Two fans draw cooling air into a laboratory cabinet through this grille, which closes its back below a connector shelf. In mm: x right seen from behind, z up from the bench.
- It lies against two flanges in one plane, with M4 threads at x -196 and 185: the floor's at z 34, the shelf's at z 225. Folding tolerances change the height between them.
- Room: x -254.5 to 263, from the bench up to the shelf at z 236.
- Wall sills, 2 mm sheet from z 26 with lips up to z 33, line the bottom corners, left of x -225 and right of x 237.
- A catch on the left wall, 29 tall and centred on z 125, passes through the grille's plane as far as x -245.
- Three tapering ribs on the right wall, 21 apart, reach in to x 257, from z 134 to 194.
- The fans' open area is 58 cm² together.
- A 12 mm test finger must not enter.
- Salty drips; 600 a year; no press dies.

Air must pass easily and fingers must not. I use 125 slots of 50 × 5.5 mm, far too narrow for a 12 mm finger. Each opens 268 mm², so together they give 336 cm², nearly six times the fans' own area.

The grille carries no load and is screwed near its four corners, so it can be a flat 1.2 mm sheet without folds. DC01 steel is turret-punched with standard tools, its edges brushed, then powder coated against salt.

Its screw holes are upright slots, 10 × 5 mm. They let an M4 screw sit 3 mm higher or lower, which takes up the tolerance between floor and shelf.

The outline follows the walls. The foot is narrowed to x -218 to 221 to pass between the sills, and the sides start above their lips. A 32 mm notch on the left drops over the 29 mm catch and locates the sheet while the screws go in. A 74 mm notch on the right clears the ribs.

The outline must keep a 12 mm finger out as well as the slots do. The slant at the bottom left corner clears the bend between wall and sill. It measures 10 × 10 mm and leaves 9 mm to that bend, where 20 × 20 mm would leave 16 mm. The right side starts at z 35, 9 mm above the floor and 2 mm above the sill's lip; from z 40, 14 mm would stay open above the floor. The right notch ends at x 253, 4 mm short of the ribs; ending at x 249, it would leave 13 mm between them. The widest gap is the notch's 10 mm to the wall.

The part in build123d (millimetres):

```python
"""Grille, drawn flat: x is the brief's x, y is the brief's z (height above the bench), and +z points to the rear."""

from build123d import *

GAUGE, SKIN = 2, 1.2  # chassis sheet; rear panel, grille and pump guards
LEFT = -256.5
RIGHT = 265
SILL = 26
IN_LEFT = LEFT + GAUGE
IN_RIGHT = RIGHT - GAUGE
CLEARANCE = 5
BASE_Z = SILL - GAUGE
SHELF_Z = 236
GRILLE_Y = 90
CATCH, CATCH_AT = (29, 10.5), (GRILLE_Y + 5.9, 125)  # the lance that locates the grille
RAILS = [(186, 143 + 21 * k) for k in range(3)]
GRILLE_SLOT = (50, 5.5)
GRILLE_SLOTS = [(-190.5 + 56 * c, 55.5 + 10.25 * r) for c in range(8) for r in range(16 if c else 13)]
GRILLE_SCREWS = [(x, z) for z in (34, SHELF_Z - 11) for x in (-196, 185)]
GRILLE_FOOT = (-218, 221)
CUT = Mode.SUBTRACT

(x0, x1), left, right, foot = GRILLE_FOOT, IN_LEFT + 1.5, IN_RIGHT - 2, BASE_Z
with BuildPart() as grille:
    with BuildSketch():
        Polygon((x0, foot), (x1, foot), (x1, 35), (right, 35), (right, SHELF_Z - 2), (left, SHELF_Z - 2), (left, 45), (left + 10, 35), (x0, 35), align=None)  # too close to sills and floor for a 12 mm finger
        with Locations((left, CATCH_AT[1])):
            RectangleRounded(18, CATCH[0] + 3, 3, mode=CUT)
        with Locations((right, RAILS[1][1])):
            RectangleRounded(16, 74, 3, mode=CUT)  # 4 clear of the ribs, 10 from the wall
        with Locations(GRILLE_SLOTS):
            SlotOverall(*GRILLE_SLOT, mode=CUT)
        with Locations(GRILLE_SCREWS):
            SlotOverall(10, CLEARANCE, rotation=90, mode=CUT)
    extrude(amount=SKIN)

result = grille.part
```
